A welded guard, 241 mm wide and 365 mm high, closes one side of a loader's rear cage, and this piece forms each of its two vertical edges. The top and bottom bars show a face 30 mm wide and end in 45° cuts. A mesh panel, 352 mm high, is welded against the back of that face. At the guard's rear edge a second sheet meets it at a right angle, on two M5 screws 200 mm apart about mid-height and 16 mm in from the guard's outer face; those screws are driven from the rear only. No machine load reaches the guard. Twelve pieces are needed a year.

Two sheets meet at the rear edge at a right angle, so an angle section suits it: one leg frames the mesh, the other turns inward and takes the second sheet. I use S235 angle, 30 x 30 x 3, to match the bars' 30 mm face.

It is sawn 365 long. The leg in the guard's face is mitred at 45° at both ends to meet the bars, and the other leg keeps its full length.

The inward leg has two 6.4 holes, 200 apart, for M5 clinch nuts, since the screws come from one side only. Only the rear upright needs them. Drilling both alike, symmetrically about the middle, makes one piece that fits either edge when turned over.

The model, in OpenSCAD:

```openscad
// Guard upright, drawn lying along x: x = 0 is its mid-height, y = 0 the guard's outer face and z = 0 the guard's edge.

$fn = 96;

CLINCH_HOLE = 6.4;
RIVET_HEAD = 1;
ANGLE = 30;
ANGLE_T = 3;
GUARD_Z = [1330, 1695];
GUARD_HOLES = 200;
GUARD_H = GUARD_Z[1] - GUARD_Z[0];
eps = 0.1;

module mitred_outline(length) {
    low = length / 2 + eps;
    high = length / 2 - ANGLE - eps;
    polygon([[-low, -eps], [low, -eps], [high, ANGLE + eps], [-high, ANGLE + eps]]);
}

module guard_angle(length) {
    intersection() {
        rotate([90, 0, 90])
            linear_extrude(length + 2 * eps, center = true)
                union() {
                    square([ANGLE, ANGLE_T]);
                    square([ANGLE_T, ANGLE]);
                }
        translate([0, ANGLE + eps, 0])
            rotate([90, 0, 0])
                linear_extrude(ANGLE + 2 * eps)
                    mitred_outline(length);
    }
}

module guard_upright() {
    difference() {
        guard_angle(GUARD_H);
        for (x = [-GUARD_HOLES / 2, GUARD_HOLES / 2])
            translate([x, ANGLE / 2 + RIVET_HEAD, -eps])
                cylinder(d = CLINCH_HOLE, h = ANGLE_T + 2 * eps);
    }
}

guard_upright();
```
